This panel floors the front of an orchard vehicle's frame. Origin: steering axis, centreline; (x, y) in mm, y rearward.

- Supports, level: nose beam y 470–530, with props 30 mm square standing on it at (±110, 492); crossbeams 60 wide at y 780, 1181, 1955; bar 90 wide at y 1090; bars 30 wide at x ±255 beside the batteries; side beams x ±300–360. Frame corners cut from (±145, 470) to (±360, 638).
- Frame threads M6: (±315; 720, 1000, 1560), (±200; 780, 1181, 1955), (±255, 1568).
- Fixed upright plates, 8 thick: x ±152, back to y 750.
- Batteries lift out: x ±185, y 1215–1921. A screwed hatch, x ±280, y 1166–1970, lies on the floor over them.
- Mast bolts M10: (±260 ±28, 1090 ±30).
- Electrics box, over x ±260, y 760–970: M6 at (0 and ±200, 947), (±236, 842); cables x ±224, y 828–856.
- Isolator 44 at (110, 1005), M6 at ±32; knob 22 at (10, 1005).
- Grommets 32: (-150, 1005), (225, 1005), (±110, 677.5).
- One 125 kg person; rain. 25 yearly.

One flat sheet of 5052-H32 aluminium, 4 mm thick, covers the area. It needs no paint outdoors and one person can handle it. The worst clear span is 235 mm, between the crossbeam at 780 and the mast bar. The cable opening cuts this span near the crossbeam, so the sheet behind it overhangs the mast bar. The box keeps feet behind y 970, at most 75 mm from the bar's edge. With 1,250 N there, spread over a 300 mm strip, bending is 94 N·m / 800 mm³ = 117 MPa, below H32's yield of at least 130 MPa. At the row of holes, y 1005, it is 44 N·m / 500 mm³ = 88 MPa.

Laser cutting suits so many openings at 25 a year. The sheet ends at x ±326, which laps the side beams by 26 mm, and runs from y 512, 5 mm behind the props, to 1975.

The upright plates are there first. Two 20 mm slots, open at the front edge, let the floor slide forward round them with 6 mm a side. The battery opening is 380 x 714 mm, so the batteries pass with 5 mm at left and right and 4 mm at front and rear.

A welded frame strays by 1 to 2 mm. Holes of 6.6 mm for M6 and 11 mm for M10 leave only 0.3 and 0.5 mm each way, and some would miss their threads. So the 14 holes over the frame's M6 threads are 10 mm and the eight mast holes 14 mm, which leaves 2 mm each way. The six screws at x ±315 get 18 mm washers, as their heads are barely wider than the holes. The other eight also pass through the hatch or the box, whose designers are asked for 10 mm holes and 18 mm washers there. M6 holes clear of the frame are 6.6 mm. Outer corners are rounded to 6 mm.

Wet soles slip on smooth sheet. Outdoor grit tape, 50 mm wide and at most 50 mm apart, therefore goes on all that the box and the hatch leave open to feet, cut round whatever is bolted on. Beside the hatch only 46 mm is open, so there the tape is trimmed to 40 mm. It is stuck to degreased metal and renewed when worn. The hatch's designer is asked for the same tape on top.

The part in OpenSCAD (millimetres):

```openscad
// Front floor. Grit tape goes on its open top after cutting.

$fn = 96;

SIDES = [1, -1];  // left, right

function grid(xs, ys) = [for (x = xs, y = ys) [x, y]];

FRAME_W = 60;
FLOOR_T = 4;
CLEAR_M6 = 6.6;  // ISO 273
NOSE_HALF = 145;
CORNER_ANGLE = 38;
CROSS_YS = [780, 1181, 1955];
CROSS_SCREW_X = 200;
HIGH_WAY_X = 110;
FLOOR_HALF = 326;
FLOOR_FRONT = 512;
FLOOR_BACK = 1975;
RAIL_SCREW_X = 315;
RAIL_SCREW_YS = [720, 1000, 1560];
HATCH_BEARER_X = 255;
NECK_HALF = 156;
CHEEK_T = 8;
NECK_FOOT = [605, CROSS_YS[0] - FRAME_W / 2];  // y where the upright plates start and end at the floor
DECK_Y = 2035;
GUIDE_X = 260;
GUIDE_Y = 945;  // the mast stands GUIDE_Y ahead of DECK_Y, its feet GUIDE_X to each side
MAST_Y = DECK_Y - GUIDE_Y;
FOOT_BOLTS = grid([-28, 28], [-30, 30]);
FRAME_HOLE = 10;  // wide holes for M6 and M10: the welded frame's threads stray by up to 2
MAST_HOLE = 14;
PANEL_HOLE = 22.3;
PANEL_SCREW_Y = 947;
ENTRY_AT = [0, 842];
ENTRY_SPAN = 472;
ENTRY_PITCH = 20;
ENTRY_WAYS = 22;
CONSOLE_WAY = [-150, 1005];
RANGE_WAY = [225, 1005];
NECK_WAY_Y = (NECK_FOOT[0] + NECK_FOOT[1]) / 2;
FLOOR_WAY_D = 32;
FLOOR_WAYS = [CONSOLE_WAY, RANGE_WAY, [-HIGH_WAY_X, NECK_WAY_Y], [HIGH_WAY_X, NECK_WAY_Y]];
// in the floor behind the box: lowering knob, battery isolator
RELEASE_AT = [10, 1005];
ISOLATOR_AT = [110, 1005];
ISOLATOR_D = 44;
ISOLATOR_SPAN = 64;
BATTERY_W = 175;
DIVIDER = 20;
BATTERY_Y = (CROSS_YS[1] + CROSS_YS[2]) / 2;
BATTERY_BAY = CROSS_YS[2] - CROSS_YS[1] - FRAME_W;
BATTERY_HALF = BATTERY_W + DIVIDER / 2 + 1;

RAIL_SCREWS = grid([RAIL_SCREW_X, -RAIL_SCREW_X], RAIL_SCREW_YS);
HATCH_SCREWS = concat(
    grid([CROSS_SCREW_X, -CROSS_SCREW_X], [CROSS_YS[1], CROSS_YS[2]]),
    grid([HATCH_BEARER_X, -HATCH_BEARER_X], [BATTERY_Y])
);
TRAY_SCREWS = grid([CROSS_SCREW_X, -CROSS_SCREW_X], [CROSS_YS[0]]);
PANEL_SCREWS = grid([CROSS_SCREW_X, 0, -CROSS_SCREW_X], [PANEL_SCREW_Y]);
ENTRY_SCREWS = [for (s = SIDES) ENTRY_AT + [s * ENTRY_SPAN / 2, 0]];
ISOLATOR_SCREWS = [for (s = SIDES) ISOLATOR_AT + [s * ISOLATOR_SPAN / 2, 0]];

function foot_holes(y) = [for (s = SIDES, bolt = FOOT_BOLTS) [s * GUIDE_X, y] + bolt];

shoulder = NOSE_HALF + 25;
corner = FLOOR_FRONT + (FLOOR_HALF - shoulder) * tan(CORNER_ANGLE);

// A convex polygon with all its corners rounded.
module outline(points, radius) {
    offset(r = radius) offset(delta = -radius) polygon(points);
}

module holes(d, places) {
    for (place = places) translate(place) circle(d = d);
}

module slot(length, width) {
    hull()
        for (s = SIDES) translate([s * (length - width) / 2, 0]) circle(d = width);
}

// The electrics box's screws clear of the frame, and its cable opening.
module box_holes() {
    holes(CLEAR_M6, concat(PANEL_SCREWS, ENTRY_SCREWS));
    translate(ENTRY_AT) slot(ENTRY_WAYS * ENTRY_PITCH + 8, 28);
}

linear_extrude(height = FLOOR_T)
    difference() {
        outline([
            [-shoulder, FLOOR_FRONT], [shoulder, FLOOR_FRONT], [FLOOR_HALF, corner],
            [FLOOR_HALF, FLOOR_BACK], [-FLOOR_HALF, FLOOR_BACK], [-FLOOR_HALF, corner]
        ], 6);

        translate([0, BATTERY_Y])
            offset(r = 3) offset(delta = -3)
                square([2 * BATTERY_HALF + 8, BATTERY_BAY], center = true);
        for (s = SIDES)
            translate([s * (NECK_HALF - CHEEK_T / 2), FLOOR_FRONT])
                rotate(90) slot(2 * (NECK_FOOT[1] + 18 - FLOOR_FRONT), CHEEK_T + 12);

        holes(FRAME_HOLE, concat(RAIL_SCREWS, HATCH_SCREWS, TRAY_SCREWS));
        holes(CLEAR_M6, ISOLATOR_SCREWS);
        holes(PANEL_HOLE, [RELEASE_AT]);
        holes(ISOLATOR_D + 1, [ISOLATOR_AT]);
        holes(MAST_HOLE, foot_holes(MAST_Y));
        holes(FLOOR_WAY_D, FLOOR_WAYS);
        box_holes();
    }
```
